Design a propeller for the vertical thrusters that hold an underwater vehicle at depth. It turns in a tunnel of 160 mm bore and must push about 100 N in either direction at 2,000 rpm. The motor gives 1.4 N m, 2.8 at peak.

Heights are measured down from the motor's mounting face. The motor's support ends at 15 mm. The shaft has a shoulder at 21 mm and is 12 mm in diameter from there to its end at 49 mm, with a flat 4 mm from its axis and an M5 thread in the end. Nothing else stands in the tunnel below the support. It runs in sea water down to 3,000 m. We need eight a year, two for each vehicle.

Thrust must be alike both ways, so the blades have plain elliptic sections with no preferred leading edge. Four blades of 80 mm pitch reach a radius of 77 mm at the corners of their tips, leaving 3 mm to the tunnel wall.

Eight twisted propellers a year don't pay for a mould, so they are printed in PA12, which doesn't corrode. The blades thicken from 2.5 mm at the tip to about 7.5 mm at the hub. With 25 N on each blade, 40 mm out from the hub, the root sees 1,000 N mm / 116 mm³ = 9 MPa.

The hub is 30 mm across and 28 mm long, filling the shaft between shoulder and end. Its bore has a flat, 0.15 mm clear of the shaft's. At peak torque, 2.8 N m acting about 3 mm from the axis presses on half the flat, 125 mm², with some 7.5 MPa. A screw and washer hold it on.

CAD program (FreeCAD, mm):

```python
"""Hover propeller."""

from math import atan2, cos, pi, sin

import FreeCAD as App
import Part
from FreeCAD import Vector

HOVER_BLADE = ((11, 20, 8), (35, 30, 5.5), (60, 34, 3.5), (76, 24, 2.5))
HOVER_PITCH = 80
HOVER_HUB_Z = (-49, -21)


def circle_of(count, start=0):
    return [start + 360 * k / count for k in range(count)]


def blades(rows, pitch, count, z):
    """Blades of one pitch, lofted through elliptic sections."""
    sections = []
    for r, chord, thickness in rows:
        angle = atan2(pitch, 2 * pi * r)
        center = Vector(r, 0, z)
        major = Vector(0, cos(angle), sin(angle)) * (chord / 2)
        minor = Vector(0, -sin(angle), cos(angle)) * (thickness / 2)
        ellipse = Part.Ellipse(center + major, center + minor, center)
        sections.append(Part.Wire([ellipse.toShape()]))
    blade = Part.makeLoft(sections, True, False, False, 8)  # solid, smooth, open, degree up to 8
    return [blade.rotated(Vector(0, 0, 0), Vector(0, 0, 1), a) for a in circle_of(count)]


low, high = HOVER_HUB_Z
hub = Part.makeCylinder(15, high - low, Vector(0, 0, low))
for z, radius in ((low, 4), (high, 2)):
    hub = hub.makeFillet(radius, [e for e in hub.Edges if abs(e.CenterOfMass.z - z) < 0.001])
propeller = hub.fuse(blades(HOVER_BLADE, HOVER_PITCH, 4, (low + high) / 2))

# bore with a flat
bore = Part.makeCylinder(6.15, high - low, Vector(0, 0, low))
bore = bore.cut(Part.makeBox(5, 20, high - low, Vector(4.15, -10, low)))

result = propeller.cut(bore)
Part.show(result)
```
